Rings are kept in a pad of seven soft rolls, pushed in between one roll and the next. Each roll needs a covering that is kind to polished metal and stones.

- The roll is soft foam, 18 x 18 mm with 5 mm corner radii, and 276 mm long. It is glued down by its rear face.
- Rolls lie side by side at 19 mm pitch and must press on each other once covered.
- Both ends of a roll stand against the walls of the box.
- Rings enter from the front, up to about 10 mm deep, and rub on the covering each time.
- No raw edge may show or catch a ring.
- 140,000 a year.

Velvet 1 mm thick suits the rings. It brings the 18 mm roll to 20 mm, and at 19 mm pitch each roll is then squeezed by 1 mm, which gives the grip.

The cover is a channel and not a full sleeve. It goes over the front and down both sides to 14 mm from the front face, then stops. That is deeper than a ring goes, so the raw edges lie out of sight and out of reach between the rolls. The rear of the foam stays bare for its glue.

An open channel can be drawn down over a former in one stroke, trimmed and slipped onto the roll from the front, which suits 140,000 a year better than sewing a tube. A thin coat of flexible glue on the foam's front and sides then holds it, since velvet is limp and each ring drawn out pulls it forward. The outer corners have 6 mm radii, the roll's 5 mm plus the cloth, so the velvet follows the foam without folds. The ends are cut square at 276 mm, because the walls hide them.

The part in FreeCAD (millimetres):

```python
"""Roll cover."""

import FreeCAD as App
import Part
from FreeCAD import Vector

WIDTH = 300
WALL = 12
LINING_T = 1
ROLL = 20
ROLL_R = 6
INNER_W = WIDTH - 2 * WALL

BASE_Z = ROLL_R - ROLL / 2


def rounded_box(width, depth, height, radius):
    box = Part.makeBox(
        width, depth, height, Vector(-width / 2, -depth / 2, BASE_Z)
    )
    # the two long top edges
    edges = [
        e
        for e in box.Edges
        if abs(e.CenterOfMass.z - (BASE_Z + height)) < 1e-6
        and abs(e.CenterOfMass.x) < 1e-6
    ]
    return box.makeFillet(radius, edges)


ring_roll = rounded_box(
    INNER_W,
    ROLL - 2 * LINING_T,
    ROLL - ROLL_R - LINING_T,
    ROLL_R - LINING_T,
)

cover = rounded_box(INNER_W, ROLL, ROLL - ROLL_R, ROLL_R).cut(ring_roll)

result = cover
Part.show(result)
```
